- Job: carry the turning handgrip of a crank and keep it from coming off.
- Crank arm, whose outer face is the datum: 5 mm thick, with a 6.4 mm hole. A standard M6 nut, 5.2 mm high, goes on its back with threadlocker.
- Plastic grip, 87 mm long: its bore widens from 10.4 mm at the arm to 11 mm at a depth of 36 mm. There an inner step faces outward, and a 14 mm hollow runs on to the open end. The grip must turn freely on a part that stands still.
- Load: a hand pushes sideways with up to 200 N, centred about 44 mm from the arm.
- Used a few times a month with oily hands, in a sometimes damp garage.
- 10,000 a year, at low cost.

A 200 N push 44 mm out puts 8.8 N m on the joint with the arm, and the arm's hole only admits an M6 thread. So a shoulder takes the bending.

- **Shoulder.** The 10 mm body seats on the arm around the 6.4 mm hole. About 5 kN of clamping keeps that ring closed under 8.8 N m (8800 × 46 mm² / 82 mm³). An M6 thread of class 8.8 can give that, if the spindle is held while the nut is tightened. At a friction of 0.14 and 5 kN the nut drags the stud round with 3.0 N m (5 kN × (0.16 + 0.58 × 0.14 × 5.35) mm), and the shoulder resists with only 2.9 N m (5 kN × 0.14 × 4.17 mm), so with a plain round head the spindle could turn with the nut before it is tight. The head therefore has a 5 mm hexagon socket, 3 mm deep, for a key through the grip's hollow; the tightening is still to be tested.
- **Length.** The body is 36.6 mm long, so the grip has 0.6 mm of end play when the nut is tight.
- **Head.** At 13 mm it covers the 11 mm bore and stays clear of the 14 mm hollow.
- **Stud.** It is 15 mm long. The thread stops 2 mm short of the shoulder, within the arm's thickness, so no undercut is needed.
- **Making.** 23MnB4 wire is extruded and headed, and the socket is punched with the head. The thread is rolled, then the part is hardened to class 8.8 and zinc plated.

CAD program (CadQuery, mm):

```python
"""Grip spindle."""

import cadquery as cq

GRIP_SEAT = 36
SPINDLE_D, SPINDLE_L, SPINDLE_HEAD_D, SPINDLE_HEAD_H = 10, GRIP_SEAT + 0.6, 13, 4
STUD_D = 6
STUD_L = 15
SOCKET_AF, SOCKET_H = 5, 3  # hexagon socket; a key holds the spindle while the nut is tightened
EDGE = 0.4  # chamfer of the head; the stud's tip has twice as much

spindle = (
    cq.Workplane("XY", origin=(0, 0, SPINDLE_L))
    .circle(SPINDLE_HEAD_D / 2)
    .extrude(SPINDLE_HEAD_H)
    .edges("%CIRCLE")
    .chamfer(EDGE)
    .faces("<Z")
    .workplane()
    .circle(SPINDLE_D / 2)
    .extrude(SPINDLE_L)
    .faces("<Z")
    .workplane()
    .circle(STUD_D / 2)
    .extrude(STUD_L)
    .faces("<Z")
    .edges()
    .chamfer(2 * EDGE)
    .faces(">Z")
    .workplane()
    .polygon(6, SOCKET_AF * 2 / 3**0.5)  # measured across its corners
    .cutBlind(-SOCKET_H)
)

result = spindle
```
